A rod on the axis of a food valve links its lower disc to a stop in the actuator, goes in and comes out from above, and may be wetted by product and cleaning agents at up to 120 °C. Measured down from its top face, which rests under the stop and is pushed down with up to 2400 N, a ring of 12.1 mm bore presses it upward at 403 mm with up to 1310 N of spring force; above that ring it passes a 14 mm bore, and below it a 12.5 mm bore in which a quad ring and a guide band slide on it by up to 6 mm. The lower disc's hub narrows from 12.1 to 10.2 mm at about 600 mm, must sit there without play, and takes an M10x1 nut at its end, 680 mm down; a sensor target with an M6x1 thread, 10 mm long, screws into the top, and 1,800 rods are needed a year.

One long rod has to push, pull and seal, and still pass everything from above. So it only gets thinner on its way down: 13 mm, then 12, then 10. It is turned from drawn 316L bar, 693 mm long.

The spring's ring bears on the step from 13 to 12 mm. That contact is π/4 × (13² - 12.1²) = 18 mm², which 1310 N loads with 74 N/mm². From stop to hub it is a column of 600 mm. Even at 12 mm throughout it would buckle at π² × 193,000 × 1020 / 600² = 5.4 kN, above 2400 N.

Below the step the shank is ground, because seal and guide band slide on it. A 2 mm relief under the step lets the wheel run out.

A cone, 5 mm long, centres the disc's hub without play when the nut is tightened. Until the cone grips, a 5 mm hexagon socket in the lower end keeps the rod from turning. The top is tapped M6x1 for the target.

The part in CadQuery (millimetres):

```python
"""Guide rod.

It stands on z = 0, its lower end; its top face, which the brief measures down from, lies at z = 693.
Names that end in _Z are heights in the whole valve, where the rod's lower end lies at 47.
"""

from math import cos, radians, tan
import cadquery as cq

SLIP = 0.1
RUN = 0.2
LOOSE = 0.4
DRILL_POINT = 140
ROD_D = 12
ROD_THREAD_D = 10
ROD_Z, ROD_CONE_Z, ROD_CONE_H, ROD_TOP_Z = 47, 135, 5, 740
SOCKET_FLATS, SOCKET_DEPTH, SOCKET_DRILLED = 5, 5, 7
THRUST_Z = 330
THRUST_T = 7
ROD_TOP_D, ROD_STEP_Z, ROD_RELIEF_W = 13, THRUST_Z + THRUST_T, 2
CAM_THREAD_D = 6
CAM_THREAD_PITCH = 1
CAM_TAPPED = 12
CAM_DRILLED = 15
TAIL_CHAMFER = 0.8


def blind_hole(d, depth, core, drilled):
    """A thread from z = 0 down, with its chamfer, and the core hole and the drill's point under it."""
    point = core / 2 / tan(radians(DRILL_POINT / 2))
    core_hole = (
        cq.Workplane("XZ")
        .polyline([(0, 0), (core / 2, 0), (core / 2, -drilled), (0, -drilled - point)])
        .close()
        .revolve()
    )
    thread = (
        cq.Workplane("XZ")
        .polyline([(0, 0), (d / 2 + RUN, 0), (d / 2, -RUN), (d / 2, -depth), (0, -depth)])
        .close()
        .revolve()
    )
    return core_hole.union(thread)


def hexagon_socket():
    """From z = 0 down, broached in a drilled hole that has room for the chips."""
    hexagon = (
        cq.Workplane("XY")
        .polygon(6, (SOCKET_FLATS + SLIP) / cos(radians(30)))
        .extrude(-SOCKET_DEPTH)
    )
    return blind_hole(SOCKET_FLATS, SOCKET_DEPTH, SOCKET_FLATS, SOCKET_DRILLED).union(hexagon)


# The hexagon socket holds it until the cone grips; the nut's 15 N m then press the cone with 130 N/mm2
datum, tail, rod, top = ROD_Z, ROD_THREAD_D / 2, ROD_D / 2, ROD_TOP_D / 2
relief = (ROD_D - LOOSE) / 2

body = (
    cq.Workplane("XZ", origin=(0, 0, -datum))
    .polyline([
        (0, datum),
        (tail - TAIL_CHAMFER, datum),
        (tail, datum + TAIL_CHAMFER),
        (tail, ROD_CONE_Z),
        (rod, ROD_CONE_Z + ROD_CONE_H),
        (rod, ROD_STEP_Z - ROD_RELIEF_W),
        (relief, ROD_STEP_Z - ROD_RELIEF_W),
        (relief, ROD_STEP_Z),
        (top, ROD_STEP_Z),
        (top, ROD_TOP_Z - RUN),
        (top - RUN, ROD_TOP_Z),
        (0, ROD_TOP_Z),
    ])
    .close()
    .revolve()
)

cam_thread = blind_hole(CAM_THREAD_D, CAM_TAPPED, CAM_THREAD_D - CAM_THREAD_PITCH, CAM_DRILLED)

result = (
    body
    .cut(cam_thread.translate((0, 0, ROD_TOP_Z - datum)))
    .cut(hexagon_socket().rotate((0, 0, 0), (1, 0, 0), 180))
)
```
